At the end of each arm of a spray drone, a housing holds the motor on top and its speed controller inside. Datum: rotor axis and arm axis cross at the origin, x outward, z up.
- Arm tube, 25 outside, arrives from -x and ends at x = -41. It must be gripped without turning, and come off for repair.
- Motor seat at z = 15: four M4 screws from below on a 40 circle, at 45° to the arm. The shaft's end, with a 12 mm clip, turns 3 mm below the seat.
- Motor leads come down at (0, -23). Cooling air passes the motor at radius 15 to 28.
- Controller: 42 x 26 x 12, x from -26 to 16, M3 screws at (-20, -5) and (12, 5). It sheds heat through its top.
- An M8 lamp faces outward on the arm axis. The underside opens for service.
- Load: 82 N up and 2.2 N m about the rotor axis. Wet air; 320 a year.

The controller needs a heat sink and the motor a stiff seat, so one aluminium roof does both. I mill the pod from 6061: a 68 mm drum, 30 mm high, with 1.3 mm walls to save weight at the arm's tip.

The roof is 4 mm thick. The motor screws sit partly over the controller, so their heads are countersunk flush into it. Two 19 x 13 mm windows beside the controller let leads and air through, and a 16.5 mm hole clears the shaft's clip.

The neck is bored 25 mm over 45 mm, up to a step that stops the tube. It is slit below and closed by two M3 screws through ears. At its mouth thrust makes only 82 x 0.086 = 7 N m. A further M3 screw, at 135° round the neck, sets the tube's angle.

A rib carries the lamp's thread, and three tapped holes take a lid.

The model, in CadQuery:

```python
"""Motor pod."""

import math
import cadquery as cq

CLEAR_M3 = 3.4
CLEAR_M4 = 4.5


def polar(r, degrees):
    return r * math.cos(math.radians(degrees)), r * math.sin(math.radians(degrees))


TUBE_D = 25
TUBE_SCREW = 10
POD_SCREW_ANGLE = 135
POD_D = 68
POD_H = 30
POD_WALL = 1.3
POD_ROOF = 4
POD_BLEND, ROOM_ROUND = 12, 5.5
NECK_END, NECK_ROUND, NECK_R, NECK_CHAMFER = -86, -42, 13, 5
EAR_X, EAR_HALF, EAR_Z, EAR_SCREWS, EAR_SCREW_Z = (-74, -52), 8, -23, (-68.5, -57.5), -18.5
SLIT, SLIT_END, POD_GRIP, THROAT_X, THROAT_WAY = 3, -44, 45, -39, 21
LAMP_SEAT, LAMP_WALL, LAMP_THREAD, LAMP_RIB = 33, 8, 8, 13
LID_SCREWS, LID_BOSS = [polar(29, a) for a in (0, 120, 240)], 7.6
ESC_X = (-26, 16)
ESC_SCREWS = [(-20, -5), (12, 5)]
ROOF_Z, ROOF_WINDOW, ROOF_WINDOW_Y = POD_H / 2 - POD_ROOF, (19, 13), 21
MOTOR_SCREWS = [polar(20, 45 + 90 * k) for k in range(4)]
LIP_D = 16.5


def holes(d, points, z0, z1):
    return cq.Workplane("XY", origin=(0, 0, z0)).pushPoints(points).circle(d / 2).extrude(z1 - z0)


def pod_plan(z, inset=0):
    """The round pod with the root of its neck, drawn at height z and inset evenly."""
    r, half, front = POD_D / 2 - inset, POD_H / 2 - inset, LAMP_SEAT - inset
    front_y = math.sqrt(r**2 - front**2)
    # centre of the blend between the neck and the round wall
    reach, blend_y = POD_D / 2 + POD_BLEND, POD_H / 2 + POD_BLEND
    blend_x = -math.sqrt(reach**2 - blend_y**2)
    x, y = blend_x * r / reach, blend_y * r / reach
    return (
        cq.Workplane("XY", origin=(0, 0, z))
        .moveTo(NECK_ROUND, half)
        .lineTo(blend_x, half)
        .tangentArcPoint((x, y), relative=False)
        .threePointArc((0, r), (front, front_y))
        .lineTo(front, -front_y)
        .threePointArc((0, -r), (x, -y))
        .tangentArcPoint((blend_x, -half), relative=False)
        .lineTo(NECK_ROUND, -half)
        .close()
    )


def pod_room():  # an even wall, with a rib for the lamp and bosses for the lid
    depth = POD_H - POD_ROOF
    throat = THROAT_X + ROOM_ROUND
    rib = (
        cq.Workplane("XY", origin=(LAMP_SEAT, 0, 0))
        .box(2 * (LAMP_WALL + ROOM_ROUND), LAMP_RIB + 2 * ROOM_ROUND, 2 * POD_H)
        .edges("|Z")
        .fillet(1 + ROOM_ROUND)
    )
    # the path of a round cutter's centre, then the room that it clears
    core = (
        pod_plan(ROOF_Z, POD_WALL + ROOM_ROUND)
        .extrude(-depth)
        .cut(cq.Workplane("XY", origin=(throat - 10, 0, 0)).box(20, POD_D, 2 * POD_H))
        .cut(rib)
        .cut(holes(LID_BOSS + 2 * ROOM_ROUND, LID_SCREWS[1:], -POD_H, POD_H))
    )
    outline = core.faces(">Z").wires().val().offset2D(ROOM_ROUND)
    return cq.Workplane("XY", origin=(0, 0, ROOF_Z)).newObject(outline).toPending().extrude(-depth)


h, seat = POD_H / 2, NECK_END + POD_GRIP

neck = (
    cq.Workplane("YZ", origin=(NECK_END, 0, 0))
    .polyline([(h - NECK_CHAMFER, -h), (h, NECK_CHAMFER - h), (h, h), (-h, h), (-h, NECK_CHAMFER - h), (NECK_CHAMFER - h, -h)])
    .close()
    .extrude(NECK_ROUND - NECK_END)
    .edges("|X and >Z")
    .fillet(NECK_R)
)
ears = cq.Workplane("XY", origin=(EAR_X[0], -EAR_HALF, EAR_Z)).box(
    EAR_X[1] - EAR_X[0], 2 * EAR_HALF, -EAR_Z, centered=False
)
bore = (
    cq.Workplane("XY")
    .polyline([
        (NECK_END, 0),
        (NECK_END, TUBE_D / 2 + 0.5),
        (NECK_END + 0.5, TUBE_D / 2),
        (seat, TUBE_D / 2),
        (seat, THROAT_WAY / 2),
        (ESC_X[0], THROAT_WAY / 2),
        (ESC_X[0], 0),
    ])
    .close()
    .revolve(360, (0, 0), (1, 0))
)
slit = (
    cq.Workplane("XY", origin=(NECK_END, 0, EAR_Z))
    .slot2D(2 * (SLIT_END - NECK_END) + SLIT, SLIT)
    .extrude(12)
)
ear_screws = cq.Workplane("XZ", origin=(0, 0, EAR_SCREW_Z)).pushPoints([(x, 0) for x in EAR_SCREWS])
lamp_thread = cq.Workplane("YZ", origin=(LAMP_SEAT - LAMP_WALL, 0, 0)).circle(LAMP_THREAD / 2).extrude(LAMP_WALL)
pod_screw = (
    cq.Workplane("XY", origin=(seat - TUBE_SCREW, 0, (POD_H - NECK_CHAMFER) / math.sqrt(2) - 8))
    .circle(3 / 2)
    .extrude(9)
    .rotate((0, 0, 0), (1, 0, 0), -POD_SCREW_ANGLE)
)
# beside the controller, under two of the motor's air ways
roof_windows = (
    cq.Workplane("XY")
    .pushPoints([(0, ROOF_WINDOW_Y), (0, -ROOF_WINDOW_Y)])
    .slot2D(*ROOF_WINDOW)
    .extrude(h)
)

pod = (
    pod_plan(-h)
    .extrude(POD_H)
    .union(neck)
    .union(ears)
    .cut(pod_room())
    .cut(bore)
    .cut(slit)
    .cut(ear_screws.circle(CLEAR_M3 / 2).extrude(EAR_HALF))
    .cut(
        cq.Workplane("XZ", origin=(0, 0, EAR_SCREW_Z))
        .pushPoints([(x, 0) for x in EAR_SCREWS])
        .circle(3 / 2)
        .extrude(-EAR_HALF)
    )
    .cut(lamp_thread)
    .cut(pod_screw)
    .cut(holes(3, ESC_SCREWS, 0, h))
    .cut(holes(3, LID_SCREWS, -h, 6.5 - h))
    .cut(holes(2.5, LID_SCREWS, -h, 8.5 - h))
    .cut(holes(LIP_D, [(0, 0)], 0, h))
    .cut(roof_windows)
    .copyWorkplane(cq.Workplane(cq.Plane(origin=(0, 0, ROOF_Z), xDir=(1, 0, 0), normal=(0, 0, -1))))
    .pushPoints(MOTOR_SCREWS)
    .cskHole(CLEAR_M4, 2 * 4.48, 90, POD_ROOF)
)

result = pod
```
